Needed: a contact spring, 1,000 a year, that bridges the resistive track and the collector of a potentiometer while sweeping 272 degrees at up to 2,000 degrees per second. Its foot lies on a flat seat under two 2.2 mm screws, which stand 12 mm to the side of the contact radius, 22.5 and 28.5 mm out along it; the track face is 3.2 mm above the seat, with the collector's path at 22 mm radius and the resistive path at 29 mm. Bought half-round precious-metal contacts, 0.4 mm high and 0.6 mm wide, will be welded on where it touches, and the signal must not drop out if one contact meets a speck of dirt.

Dropouts are the main risk, so each path gets three independent fingers, 0.7 mm wide at 1.2 mm pitch. One can lift while two still touch.

The spring is laser-cut from 0.15 mm stainless 301 strip and then formed. A 5.5 mm foot with two 2.3 mm holes lies flat on the seat. From there the strip slopes up and ends in a tip, just over 2 mm long, which the track presses level, so that each half-round contact sits square on it. The bends have a 0.8 mm inside radius, over five times the thickness.

The slots start 7.5 mm before the contacts, which leaves about 8 mm of free finger along the slope. Its rate is 190,000 × 0.7 × 0.15³/(4 × 8³) = 0.22 N/mm. An error of 0.1 mm in height therefore changes the contact force by only 0.02 N.

The model shows the spring free, as it is formed, with the tops of the contacts 4 mm above the seat. Formed with them just at the track's 3.2 mm, it would press with no force at all and the signal would drop out. From 4 mm, the track pushes each finger down by 4 − 3.2 = 0.8 mm, for 0.8 × 0.22 = 0.176 N on each contact. This also turns the tip down by 1.5 × 0.8/8 = 0.15 rad, about 9 degrees, so the free tip points up by as much to come level on the track. The force bends the finger's root to 0.176 × 8/(0.7 × 0.15²/6) = 540 MPa, 56% of the yield of full-hard 301, 965 MPa, so the strip must be bought full-hard.

The model, in build123d:

```python
"""Wiper, free, as it is formed; z = 0 is the seat. The track presses its contacts down by 0.8 mm, which brings its tips level."""

from build123d import *

DRIVE_FLAT_AT = 50.5
COUPLING_RIM_T = 1.5
ARM_T = 2.5
ARM_R = 32
CARRIER_AT = DRIVE_FLAT_AT + COUPLING_RIM_T
WIPER_T = 0.15
WIPER_BEND_R = 0.8
WIPER_FOOT = 5.5
WIPER_REACH = 9
WIPER_TIP = (-1.4, 1)
WIPER_FREE = 4  # from the seat to the contacts' tops, before the track presses them down to WIPER_RISE
BEAD_D = 0.8
FINGERS, FINGER_W, FINGER_PITCH, FINGER_ROOT = 3, 0.7, 1.2, 1.5
WIPER_HOLE = 2.3
WIPER_SCREWS = [(-WIPER_REACH - 3, -r) for r in (22.5, 28.5)]
COLLECTOR_R = 22
TRACK_R = 29
TRACK_MARGIN = 2.5
TRACK_T = 0.8
BOARD_AT = 58.5
WIPER_AT = CARRIER_AT + ARM_T
WIPER_RISE = BOARD_AT - TRACK_T - WIPER_AT
WIPER_TIP_SLOPE = 1.5 * (WIPER_FREE - WIPER_RISE) / 8  # the press turns the end of an 8 mm finger by as much
WIPER_EDGES = (COLLECTOR_R - TRACK_MARGIN, TRACK_R + TRACK_MARGIN)


def wiper_line():
    """The middle of the free strip, from the foot's end to the fingers' tips, whose contacts are welded on at x = 0."""
    foot, tip = WIPER_T / 2, WIPER_FREE - BEAD_D / 2 - WIPER_T / 2
    return [(-WIPER_REACH - WIPER_FOOT, foot), (-WIPER_REACH, foot), *[(x, tip + WIPER_TIP_SLOPE * x) for x in WIPER_TIP]]


def finger_radii():
    return [r + (k - (FINGERS - 1) / 2) * FINGER_PITCH for r in (COLLECTOR_R, TRACK_R) for k in range(FINGERS)]


with BuildPart() as wiper:
    with BuildSketch(Plane.XZ.offset(WIPER_EDGES[0])):
        with BuildLine():
            FilletPolyline(*wiper_line(), radius=WIPER_BEND_R + WIPER_T / 2)
        trace(line_width=WIPER_T)
    extrude(amount=WIPER_EDGES[1] - WIPER_EDGES[0], dir=(0, -1, 0))
    with BuildSketch():
        with Locations((FINGER_ROOT - WIPER_REACH, 0)):
            Rectangle(2 * WIPER_REACH, 2 * ARM_R, align=(Align.MIN, Align.MAX))
        with Locations(*[(0, -r) for r in finger_radii()]):
            Rectangle(2 * WIPER_REACH, FINGER_W, mode=Mode.SUBTRACT)
        with Locations(*WIPER_SCREWS):
            Circle(WIPER_HOLE / 2)
    extrude(amount=WIPER_FREE + 1, mode=Mode.SUBTRACT)

result = wiper.part
```
